Four identical uprights make the welded mast inside a serving robot; please design one. They stand at the corners of a rectangle, 90 mm across and 60 mm fore and aft.

Heights are from the top of the foot plate:
- underside of the crown plate, 822 mm;
- a 3 mm waist plate, from 532 to 535 mm, which the uprights pass through and which can be cut to suit;
- two cross lugs at 580 and 765 mm, welded to the rear faces of the front pair;
- an electronics rack on the rear faces of the rear pair, held by 4.2 mm tapping screws at 30 and 260 mm.

The loaded tray puts up to 370 N along an upright. A guest may push the top sideways with 40 N, shared by all four, and it should not visibly sway. The mast is coated after welding. 800 a year.

Plates and lugs need flat faces to weld to, so the upright is square tube: 20 × 20 × 1.2 mm in S235, sawn to 822 mm. The section has 87 mm² of steel, and 370 N along it is only 4 MPa.

Sway decides more than strength. With both ends held by plates, 10 N on each tube moves the top by 10 × 822³ / (12 × 206,000 × 5,100) = 0.4 mm, which nobody will see.

Two 3.3 mm holes go through one wall, 30 and 260 mm from the foot. They are pilots for the rack's tapping screws. They also vent the tube, whose ends are closed by welding. The front pair does not carry the rack but needs the vents too, so all four are drilled alike and none can be mixed up.

The model, in FreeCAD:

```python
"""Upright. Along x; the rack's screw holes vent the tube for welding."""

import FreeCAD as App
import Part
from FreeCAD import Vector

SHEET = 3
THICK = 6
SHOULDER_Z = 1208
TOP_Z = 356
UPRIGHT = 20
UPRIGHT_WALL = 1.2
UPRIGHT_R = 2
FOOT_Z = TOP_Z + SHEET
BEAM_H = 30
CROWN_Z = SHOULDER_Z - BEAM_H / 2 - THICK
UPRIGHT_L = CROWN_Z - FOOT_Z - THICK
RACK_Z = 510
RACK_SCREWS = 230
RACK_PILOT = 3.3
SIDES = (1, -1)  # upper and lower rack hole


def rounded_bar(width, height, radius, length):
    """Along x from 0, its long edges rounded."""
    bar = Part.makeBox(length, width, height, Vector(0, -width / 2, -height / 2))
    long_edges = [e for e in bar.Edges if e.BoundBox.XLength > length / 2]
    return bar.makeFillet(radius, long_edges)


def box_tube(width, height, wall, radius, length):
    """Along x from 0."""
    outer = rounded_bar(width, height, radius, length)
    inner = rounded_bar(width - 2 * wall, height - 2 * wall, radius - wall, length)
    return outer.cut(inner)


RACK_HOLES = [RACK_Z + s * RACK_SCREWS / 2 - FOOT_Z - THICK for s in SIDES]

upright = box_tube(UPRIGHT, UPRIGHT, UPRIGHT_WALL, UPRIGHT_R, UPRIGHT_L)
for x in RACK_HOLES:
    upright = upright.cut(Part.makeCylinder(RACK_PILOT / 2, UPRIGHT, Vector(x, 0, 0)))

result = upright
Part.show(result)
```
